- A thin sensor lead, 2.7 mm across, lies in a groove along the wall of a linear axis. Something must keep it from falling out between sensors.
- Heights are from the machine bed, depths from the wall's face.
- Groove: centre at 10 mm, 3.2 wide, 3.3 deep.
- Wall: a T-slot at 27 mm with M3 square nuts.
- A vane on the carriage sweeps past 10.5 mm out from the wall, down to 12.5 mm above the bed.
- The lead must not be pinched or cut; it carries no pull.
- Two per axis, 2,000 a year, dry indoor use.

The groove is deeper than the lead is thick, so a flat strip across it holds the lead without squeezing it. No shaping is needed: a plain strip, laser-cut from 2 mm acetal sheet, with no mould to pay for, no coating and no hard edge against the lead's jacket.

It is 10 wide and runs from 5 to 32 mm above the bed, past the groove on one side and the screw on the other. One 3.4 mm hole at 27 mm takes the M3 screw. Strip and pan head, 2 + 2.4, stand 4.4 mm out, about 6 short of the passing vane.

A single screw lets the strip swing if it works loose. With no pull on the lead, I accept that and save a second nut and screw. The corners are rounded by 2.

The model, in CadQuery:

```python
"""Lead clamp."""

import cadquery as cq

CLEAR = {3: 3.4, 4: 4.5, 5: 5.5, 6: 6.6}
SLOT_Z = 27
SHEET_T = 2
SHEET_CORNER = 2
BRACKET_TOP = 32
CLAMP_W = 10
CLAMP_BOTTOM = 5

clamp = (
    cq.Workplane("YZ", origin=(0, 0, (CLAMP_BOTTOM + BRACKET_TOP) / 2))
    .rect(CLAMP_W, BRACKET_TOP - CLAMP_BOTTOM)
    .extrude(SHEET_T)
    .edges("|X")
    .fillet(SHEET_CORNER)
    .faces(">X")
    .workplane(origin=(SHEET_T, 0, SLOT_Z))
    .hole(CLEAR[3])
)

result = clamp
```
